Enclose the front of a welding carriage's electrics and carry its controls. x is from the middle, y rearward from the end plates' front edges, z up from the deck.

The end plates are 250 over their outer faces and 234 between. Their top edge is at z 69.8 back to y 46.8, where they rise higher. There a rail between them has a groove, 2.5 deep, from z 69.7 to 73.7. M3 threads: x ±121, at y 37.8 on top and z 7 in front.

On top (x, y): toggle M6 at -103, 18.8; speed control M7 at -73, 25.8; lamp 12 mm at 78, 19.8; stop button 16 mm at 107, 13.8. In front: a 26 mm socket at x -92, z 22, with M3 screws on a 27 mm square.

It must come off forward over deck screws 2.2 high. Expect knocks, spatter and 100 V inside, so it is earthed. Build rate: 200 a year.

Top and front are two flat faces, so one bend makes the whole cover. The end plates already close the sides. Steel sheet of 1.2 mm is cheap, stands knocks and takes clinched nuts for the socket. All openings are laser-cut in the flat, which costs no tooling at this volume. Powder coating protects it.

The cover spans the full 250 mm over the end plates. At the rear its corners are cut away, leaving a tongue 233.4 mm wide that passes between the plates and enters the rail's groove by 2.2 mm. The groove holds the rear edge, so four M3 screws suffice.

The front ends 0.3 mm above the deck. Lifted 2.5 mm in the groove, it clears the 2.2 mm screw heads and draws forward.

A 4 mm hole in the front takes an earth stud. The coat is masked under its terminal, or the paint would insulate it.

The part in OpenSCAD (millimetres):

```openscad
// Control cover. x is as in the brief; y = 0 lies 79.8 behind the end plates' front edges, and z = 0 lies 72 below the deck's top.

$fn = 96;

CLEARANCE_3 = 3.4;
CLINCH_HOLE_3 = 4.2;
HALF_LENGTH = 125;
END_T = 8;
INNER = HALF_LENGTH - END_T;
CHASSIS_TOP = 69;
DECK_T = 3;
DECK_TOP = CHASSIS_TOP + DECK_T;
FRONT = -81;
PANEL_TOP = 143;
PANEL_T = 1.2;
TOP_FRONT = -33;
SEAM = 0.3;
RAIL_GROOVE = 2.5;
EDGE_X = HALF_LENGTH - END_T / 2;
FOOT_SCREW_Z = 79;
PANEL_SCREW_Y = -42;
SOCKET_AT = [-92, 94];
SOCKET_HOLES = 27;
SOCKET_CUT = 26;
SIDES = [-1, 1];
SOCKET_SCREWS = [for (a = SIDES, b = SIDES) SOCKET_AT + [a, b] * SOCKET_HOLES / 2];
TOGGLE_AT = [-103, -61];
DIAL_AT = [-73, -54];
LAMP_AT = [78, -60];
STOP_AT = [107, -66];  // beyond the end of the path of a torch adjusting knob that travels along x above the cover
TOGGLE_HOLE = 6.2;
POT_HOLE = 7.2;
LAMP_HOLE = 12.2;
STOP_HOLE = 16.2;
STUD_D = 4;
FACE_EARTH_AT = [-60, 112];

PANEL_REAR = TOP_FRONT + RAIL_GROOVE - SEAM;
PANEL_BOTTOM = DECK_TOP + SEAM;
BEND_R = PANEL_T;  // inside radius
eps = 0.01;

PANEL_SCREWS = [for (s = SIDES) [s * EDGE_X, PANEL_SCREW_Y]];
FOOT_SCREWS = [for (s = SIDES) [s * EDGE_X, FOOT_SCREW_Z]];
PANEL_HOLES = [
    [TOGGLE_HOLE, [TOGGLE_AT]],
    [POT_HOLE, [DIAL_AT]],
    [LAMP_HOLE, [LAMP_AT]],
    [STOP_HOLE, [STOP_AT]],
    [CLEARANCE_3, PANEL_SCREWS]
];
FACE_HOLES = [
    [SOCKET_CUT, [SOCKET_AT]],
    [CLINCH_HOLE_3, SOCKET_SCREWS],
    [CLEARANCE_3, FOOT_SCREWS],
    [STUD_D, [FACE_EARTH_AT]]
];

// The area behind and below a bend of radius r, in y and z, extended past the sheet's ends by over.
module within_bend(r, over = 0) {
    c = [FRONT + PANEL_T + BEND_R, PANEL_TOP - PANEL_T - BEND_R];
    rear = PANEL_REAR + over;
    bottom = PANEL_BOTTOM - over;
    hull() {
        translate(c) circle(r);
        polygon([[c.x - r, bottom], [rear, bottom], [rear, c.y + r], c]);
    }
}

// The section of the folded sheet.
module folded() {
    difference() {
        within_bend(BEND_R + PANEL_T);
        within_bend(BEND_R, 1);
    }
}

// A drill through the sheet, upwards from z = 0.
module drill(d) {
    translate([0, 0, -eps]) cylinder(d = d, h = PANEL_T + 2 * eps);
}

difference() {
    rotate([90, 0, 90])
        linear_extrude(2 * HALF_LENGTH, center = true) folded();

    for (s = SIDES)
        translate([s > 0 ? INNER - SEAM : -HALF_LENGTH - eps, TOP_FRONT - SEAM, PANEL_TOP - PANEL_T - eps])
            cube([END_T + SEAM + eps, -TOP_FRONT + SEAM, PANEL_T + 2 * eps]);

    for (hole = PANEL_HOLES, p = hole[1])
        translate([p.x, p.y, PANEL_TOP - PANEL_T]) drill(hole[0]);

    for (hole = FACE_HOLES, p = hole[1])
        translate([p.x, FRONT, p.y]) rotate([-90, 0, 0]) drill(hole[0]);
}
```
